- Seals a small plastic cable cover to the side of a motor's encoder cap against dust and splashes.
- Datum: a point on the cap's flat pad; x along the motor, y across.
- The cover's base has corners at (-8.6, -12.9), (8.3, 0.8), (8.3, 12.5), (-7.2, 12.5) and (-8.6, 11.1).
- Solid stops, 4.2 mm across, hold the cover 1 mm off the pad at (4.8, 9.7) and (-6.6, -3). The screws run through them into blind holes in the cap, in recesses open to the cover's top and rear edges.
- A plug passes through the pad's window: x -5.5 to -1.4, y 0.4 to 10.4.
- A moulding stub, 2 mm wide, reaches 1.2 mm in under the cover's slanted edge at (-4.5, -9.6).
- The cover comes off for service, and the gasket should stay on the cap.
- 20,000 a year.

Two small screws in plastic can't press hard, so the gasket must be soft: closed-cell EPDM sponge, self-adhesive toward the cap, cut on a steel-rule die. I take it 1.5 mm thick. The stops bring it down to 1 mm, a squeeze of a third, without crushing it.

The outline follows the cover's base, with 0.8 mm corners. Round the stops I cut open slots, 4.4 mm wide, that run out to the edge. The screws thus lie outside the seal, and their holes need no sealing of their own.

The window matches the one in the pad. About 1.7 mm of sponge remains between its corner and the rear slot.

A notch 3.2 mm wide and 1.8 deep keeps the sponge 0.6 mm away from the moulding stub, which would otherwise lift it and open a leak.

The part in build123d (millimetres):

```python
"""Feedback gasket."""

import math
from build123d import *

GASKET_T = 1.5
STOP_D = 4.2
FEEDBACK_BACK = -8.6
FEEDBACK_FRONT = 8.3
FEEDBACK_TOP = 12.5
FEEDBACK_CORNER = 1.4
FEEDBACK_CABLE_Y = -5.9
FEEDBACK_SLANT = 39
FEEDBACK_SCREWS = ((4.8, 9.7), (-6.6, -3))
FEEDBACK_GATE_AT, FEEDBACK_GATE, GATE_ROOM = -5.8, (2, 1.2), 0.6  # the gate's place along the cable face, its width and lap, and the gasket's room round its stub
FEEDBACK_WINDOW = (-5.5, -1.4, 0.4, 10.4)  # the encoder's plug goes in here
CUT = Mode.SUBTRACT


def tan(degrees):
    return math.tan(math.radians(degrees))


def polar(r, degrees):
    return r * math.cos(math.radians(degrees)), r * math.sin(math.radians(degrees))


def outline(points, plane=Plane.XY, rounded=(), radius=0):
    """A polygon; the corners whose numbers are in rounded get the radius."""
    with BuildSketch(plane) as sketch:
        turn = sum(a[0] * b[1] - a[1] * b[0] for a, b in zip(points, [*points[1:], points[0]]))
        Polygon(*(points if turn > 0 else points[::-1]), align=None)
        if rounded:
            fillet([v for v in sketch.vertices() if any(math.dist((v.X, v.Y), points[k]) < 1e-6 for k in rounded)], radius)
    return sketch.sketch


def window(x0, x1, y0, y1, plane=Plane.XY, radius=1):
    return outline([(x0, y0), (x1, y0), (x1, y1), (x0, y1)], plane, range(4), radius)


def feedback_plan(wall=0.0, face_wall=0.0):
    back, front, top = FEEDBACK_BACK + wall, FEEDBACK_FRONT - wall, FEEDBACK_TOP - wall
    slant = lambda x: FEEDBACK_CABLE_Y + x * tan(FEEDBACK_SLANT) + face_wall / polar(1, FEEDBACK_SLANT)[0]
    corner = FEEDBACK_CORNER - wall / 2
    return [(back, slant(back)), (front, slant(front)), (front, top), (back + corner, top), (back, top - corner)]


def feedback_recesses(r, plane=Plane.XY):
    """The two screw recesses: one opens upward, the other to the rear."""
    flip = plane.z_dir.Z
    with BuildSketch(plane) as sketch:
        for (x, y), (dx, dy) in zip(FEEDBACK_SCREWS, ((0, 3), (-3, 0))):
            with Locations((x + dx, flip * (y + dy))):
                SlotCenterToCenter(6, 2 * r, rotation=90 if dy else 0)
    return sketch.sketch


def feedback_gate_spot():
    """On the edge of the cover's base, where the rear screw's boss makes it wide."""
    x, y = polar(FEEDBACK_GATE_AT, FEEDBACK_SLANT)
    return x, FEEDBACK_CABLE_Y + y


width, lap = FEEDBACK_GATE
with BuildPart() as part:
    extrude(outline(feedback_plan(), rounded=range(5), radius=0.8), GASKET_T)
    extrude(feedback_recesses(STOP_D / 2 + 0.1), GASKET_T, mode=CUT)
    extrude(window(*FEEDBACK_WINDOW), GASKET_T, mode=CUT)
    # a notch leaves the stub of the cover's gate free, in the gap that the stops keep
    with BuildSketch():
        with Locations(feedback_gate_spot()):
            RectangleRounded(width + 2 * GATE_ROOM, 2 * (lap + GATE_ROOM), 0.8, rotation=FEEDBACK_SLANT)
    extrude(amount=GASKET_T, mode=CUT)

result = part.part
```
